A vertical profile rail, 3,150 mm long, must run true on a welded column that is not. Two of these parts, end to end, lie between rail and column.

Datum: middle of the rail face; x along the rail, y across.
- Rail: 45 mm wide, M12 screws at 105 mm pitch, the first 52.5 mm from its end.
- The column's pad is 200 mm wide, with M12 threads at the same pitch. The rail face stands 40 mm off it; resin poured behind the part fills nominally 5 mm of that.
- The part must be adjustable before pouring.
- Limit sensors sit against its long edges at y = 50 or -50, centred at x = -7.5 and 757.5, 15 mm behind the rail face. Each has two M6 screws, 40 mm apart in x.
- A runner block, 140 mm long, pushes or pulls with up to 35 kN.
- 8 a year.

Truth comes from setting, not from the column, so only this part needs a flat face. It is S355 flat bar, milled to 1,573 x 100 x 35 mm. Two of them leave a 2 mm gap under the rail.

Fifteen 13.5 mm holes let the rail's screws pass into the column. Four M10 threads for jacking screws stand at x ±472.5, y ±38. That is midway between rail screws and outside the rail's foot, so a key still reaches them with the rail in place. With four, the bed can be moved out, tilted and twisted.

Under a block the 35 mm thickness spreads the load over the full width: 35,000 / (140 x 100) = 2.5 N/mm² on the resin.

The M6 sensor threads are repeated on both edges, so one piece serves either hand.

CAD program (CadQuery, mm):

```python
"""Rail bed. Milled flat, set true on four jacking screws, and backed with resin.
The origin is the middle of the resin side; the rail face, the brief's datum, lies at z = 35."""

from math import radians, tan
import cadquery as cq

BOTH = (-1, 1)
G114, G2 = 41.9, 59.6
PITCH = {3: 0.5, 4: 0.7, 5: 0.8, 6: 1, 8: 1.25, 10: 1.5, 12: 1.75, 14: 1.5, 16: 2, 20: 2.5, 22: 1.5, 24: 3, 30: 2, 33: 2, 42: 2, 45: 1.5, G114: 2.309, G2: 2.309}
CLEAR = {3: 3.4, 4: 4.5, 5: 5.5, 6: 6.6, 8: 9, 10: 11, 12: 13.5, 16: 17.5, 20: 21, 24: 26}


def grid(a, b):
    """The four corners of an a x b rectangle."""
    return [(i * a / 2, j * b / 2) for i in BOTH for j in BOTH]


def row(count, pitch):
    """Evenly spaced stations about zero."""
    return [(k - (count - 1) / 2) * pitch for k in range(count)]


LIFT_RAIL_L = 3150
LIFT_RAIL_PITCH = 105
RAIL_BED_T = 35
RAIL_BED = (LIFT_RAIL_L / 2 - 2, 100)
BED_JACKS = grid(945, 76)
BED_HOLES = row(15, LIFT_RAIL_PITCH)
LIMIT_SEATS, LIMIT_INSET, LIMIT_SCREWS = (-7.5, 757.5), 15, row(2, 40)  # along a bed


def tap(d, depth):
    """Blind tapped hole along +y, ending in a 118 degree point; the core hole runs on for three pitches."""
    core = (d - PITCH[d]) / 2
    end = depth + 3 * PITCH[d]
    return (
        cq.Workplane("XY")
        .polyline([(0, 0), (d / 2, 0), (d / 2, depth), (core, depth), (core, end), (0, end + core / tan(radians(59)))])
        .close()
        .revolve(360, (0, 0, 0), (0, 1, 0))
    )


piece = (
    cq.Workplane("XY")
    .box(*RAIL_BED, RAIL_BED_T, centered=(True, True, False))
    .faces(">Z")
    .workplane(origin=(0, 0, RAIL_BED_T))
    .pushPoints([(x, 0) for x in BED_HOLES])
    .hole(CLEAR[12])
    .faces(">Z")
    .workplane(origin=(0, 0, RAIL_BED_T))
    .pushPoints(BED_JACKS)
    .hole(10)
)

for x in LIMIT_SEATS:
    for u in LIMIT_SCREWS:
        screw = tap(6, 12).translate((x + u, -RAIL_BED[1] / 2, RAIL_BED_T - LIMIT_INSET))
        piece = piece.cut(screw).cut(screw.mirror("XZ"))

result = piece
```
